- The job: a fixed pin that two swinging wheel cranks strike at the ends of their travel.
- It is held at one end only, in a 10 mm steel bracket whose hole is cut to suit. Datum: the bracket's outer face.
- The cranks' plates lie 26 to 34 mm and 50 to 58 mm from that face.
- A polyurethane sleeve, 26 mm outside, softens the blow. It covers the pin from 0 to 59 mm, needs a wall of 3 mm, and must be replaceable.
- Worst blow: 3.4 kN across the pin, at 54 mm.
- Under water, in silt.
- Needed: 240 a year.

The sleeve leaves 26 − 2 × 3 = 20 mm for the pin. The weld is behind the bracket, and the pin has 0.2 mm of play all round in the hole, so the lever is 54 + 10 = 64 mm. As a cantilever it takes 3.4 kN × 64 mm = 218 N m at the weld. On a 20 mm round that is 277 MPa, under the 345 MPa yield of S355 at this thickness. At 16 mm it would be 541 MPa, so a thicker sleeve on a thinner pin is no option.

S355 also welds well to the bracket. The pin is 78 mm long: 5 mm stands out behind the bracket for a weld on that side, 10 mm lies in the plate, and 63 mm carries the sleeve and its circlip.

The circlip's groove, 19 mm in diameter and 1.3 mm wide, starts at 59 mm, just past the sleeve. It lies outside the last point of load, so it doesn't weaken the pin, and the sleeve slides off once the ring is out. Bright bar already has the right diameter; the lathe only faces, chamfers and grooves it.

CAD program (FreeCAD, mm):

```python
"""Stop pin, along z. The brief's datum, the bracket's outer face, lies at z = 55; +z points to the pin's free end."""

import FreeCAD as App
import Part
from FreeCAD import Vector

HALF = 264  # middle of the vehicle to the inside of the frame wall that carries the bracket
WALL_T = 4
TRACK_X = 365
CRANK_T, CRANK_IN = 8, 8  # the crank plate, and its distance from the track's middle
STOP_D = 20
BRACKET_AT = 45
WALL_X = HALF + WALL_T
TRACK_OUT = TRACK_X - WALL_X
SHAFT_CLIP = {14: (13.4, 1, 1.1, 2.1), 20: (19, 1.2, 1.3, 2.6), 25: (23.9, 1.2, 1.3, 3), 30: (28.6, 1.5, 1.6, 3.5)}  # DIN 471: groove, ring, slot, width
EDGE = 0.5  # lead-in on every turned edge

STOP_CLIP_AT = TRACK_OUT + CRANK_IN + CRANK_T + 1


def make_stop_pin():
    start, end = BRACKET_AT - 5, STOP_CLIP_AT + 4
    pin = Part.makeCylinder(STOP_D / 2, end - start, Vector(0, 0, start))
    pin = pin.makeChamfer(EDGE, [e for e in pin.Edges if isinstance(e.Curve, Part.Circle)])

    groove_d, _, slot, _ = SHAFT_CLIP[STOP_D]
    groove_at = Vector(0, 0, STOP_CLIP_AT)
    groove = Part.makeCylinder(STOP_D / 2 + 1, slot, groove_at).cut(Part.makeCylinder(groove_d / 2, slot, groove_at))
    return pin.cut(groove)


result = make_stop_pin()
Part.show(result)
```
